Inside a drone, a positive and a negative copper plate lie one above the other at 45.6 V, with 9 mm between their facing surfaces. Four M4 bolts pass through both, in 7.2 mm holes. This part holds the plates apart at each bolt and passes on the clamping force, about 1 kN.

Insulating spigots, 7 mm across, fill the copper's holes from the far sides and end 0.2 mm short of the facing surfaces. Cable lugs need the room further out, so stay within a 16 mm circle round each bolt. The plates carry 165 A and run warm; the joint is tightened once and has to stay tight for years. With four to an aircraft we need 600 a year.

A plain ring is enough: 12 mm outside, 4.2 mm bore, 9 mm long. The bore clears the M4 bolt. The spigots already keep the copper off the bolt, so the ends can be flat and the part has no top or bottom to mix up.

On the copper it bears between 7.2 and 12 mm, an area of 72 mm², so 1 kN presses with 14 MPa. Phenolic laminate carries that without the creep that would loosen a warm thermoplastic ring. Over the outside, 9 mm of its surface separates the two poles. The shorter way is over the ring's ends and along the metal bolt: the spigots keep each plate at least 1.4 mm from the bolt, so 2.8 mm in all. That is enough at 45.6 V as long as the joint stays clean and dry.

It is drilled and parted off from 12 mm rod, with no other cut. At 600 a year that needs no tooling.

The model, in build123d:

```python
"""Bus spacer."""

from functools import cache
from build123d import *

BUS_RISE = 9
Z = Vector(0, 0, 1)
FROM_BASE = (Align.CENTER, Align.CENTER, Align.MIN)
CUT = Mode.SUBTRACT


def on(at, up=Z):
    return Location(Plane(origin=at, z_dir=up))


def rod(d, at, along, length, mode=Mode.ADD):
    with Locations(on(at, along)):
        Cylinder(d / 2, length, align=FROM_BASE, mode=mode)


def hole(d, at, along, depth, mouth=0):
    rod(d, at, along, depth, CUT)
    if mouth:
        with Locations(on(at, along)):
            Cone(d / 2 + mouth, d / 2, mouth, align=FROM_BASE, mode=CUT)


@cache
def make_ring(outside, bore, length):
    """Plain washers, bearing rings, standoffs and sleeves."""
    with BuildPart() as ring:
        rod(outside, (0, 0, 0), Z, length)
        hole(bore, (0, 0, 0), Z, length)
    return ring.part


result = make_ring(12, 4.2, BUS_RISE)
```
